Design the upper plate of a small swimming robot's frame. Everything is fixed to it, and the robot, about 2.2 kg, is lifted by it. Measure from its centre; the legs point along 0°, 90°, 180° and 270°.

- Each leg's mount seats on a rim of 115 mm radius and is clamped under the plate by two M4 bolts, 103 mm out and 15 mm either side of the leg's line.
- A dry box takes M3 screws at (±44.5, ±44.5).
- A sensor stand takes one M3 screw at (55.2, −65.1), a cable clamp two at (88.4, 49.3) and (99.6, 42.8).
- Four Ø4.5 cables pass down through the plate 97 mm out, each between 33° and 47° clockwise of a leg. A 14 mm tape band ties each to the rim at 33°.

It works in fresh water, where the robot barely floats, so weight in water counts. We need 5 a year.

Weight in water picks the material. A Ø230 plate 5 mm thick holds about 198 cm³ once its slots and holes are cut. In acrylic that weighs about 38 g under water; in aluminium about 340 g, all of which foam would have to carry.

The plate is flat, so it is laser-cut from sheet. Its screw holes are narrower than the sheet is thick, which our laser doesn't cut well, so they are drilled: eight of Ø4.5 for the mounts and seven of Ø3.4 for box, stand and clamp.

Four curved slots, 8 mm wide on a 96 mm radius, run from 26° to 54° clockwise of each leg, between the centres of their round ends. They are long enough for the cable to slope down through the plate instead of turning sharply, and for the tape to pass round the rim. Outside each slot 15 mm of rim remains for the tape to grip.

CAD program (CadQuery, mm):

```python
"""Deck."""

import math

import cadquery as cq

HEADINGS = (-90, 0, 90, 180)  # legs 1 to 4: green, blue, yellow, red
M3_CLEAR = 3.4
M4_CLEAR = 4.5
DISC_D = 230
DISC_T = 5
SLOT_R, SLOT_W = 96, 8  # arcs that pass the leg cables and the tape bands
DECK_SLOT = (-54, -26)
BOLT_R, BOLT_Y = 103, 15
BOX_SCREW = 44.5
STAND_R = 85
STAND_AT = -45
STAND_POST = (-11, -3)
STAND_SCREW = sum(STAND_POST) / 2
CLAMP_AT = (94, 46)
CLAMP_TURN = 60
CLAMP_SCREW = 6.5


def corners(half):
    return [(sx * half, sy * half) for sx, sy in ((1, 1), (-1, 1), (-1, -1), (1, -1))]


def turned(x, y, angle):
    c, s = math.cos(math.radians(angle)), math.sin(math.radians(angle))
    return (x * c - y * s, x * s + y * c)


BOLTS = [turned(BOLT_R, y, h) for h in HEADINGS for y in (-BOLT_Y, BOLT_Y)]
STAND_HOLE = turned(STAND_R, STAND_SCREW, STAND_AT)
CLAMP_HOLES = [
    (CLAMP_AT[0] + dx, CLAMP_AT[1] + dy)
    for dx, dy in (turned(0, y, CLAMP_TURN) for y in (-CLAMP_SCREW, CLAMP_SCREW))
]


def rim_slots(span):
    inner, outer = SLOT_R - SLOT_W / 2, SLOT_R + SLOT_W / 2
    slots = cq.Workplane("XY")
    for heading in HEADINGS:
        start, end = heading + span[0], heading + span[1]
        middle = (start + end) / 2
        slots = (
            slots.moveTo(*turned(outer, 0, start))
            .threePointArc(turned(outer, 0, middle), turned(outer, 0, end))
            .threePointArc(turned(SLOT_R, SLOT_W / 2, end), turned(inner, 0, end))
            .threePointArc(turned(inner, 0, middle), turned(inner, 0, start))
            .threePointArc(turned(SLOT_R, -SLOT_W / 2, start), turned(outer, 0, start))
            .close()
        )
    return slots.extrude(DISC_T)


result = (
    cq.Workplane("XY")
    .circle(DISC_D / 2)
    .extrude(DISC_T)
    .cut(rim_slots(DECK_SLOT))
    .faces(">Z")
    .workplane(origin=(0, 0, DISC_T))
    .pushPoints(BOLTS)
    .hole(M4_CLEAR)
    .pushPoints([*corners(BOX_SCREW), STAND_HOLE, *CLAMP_HOLES])
    .hole(M3_CLEAR)
)
```
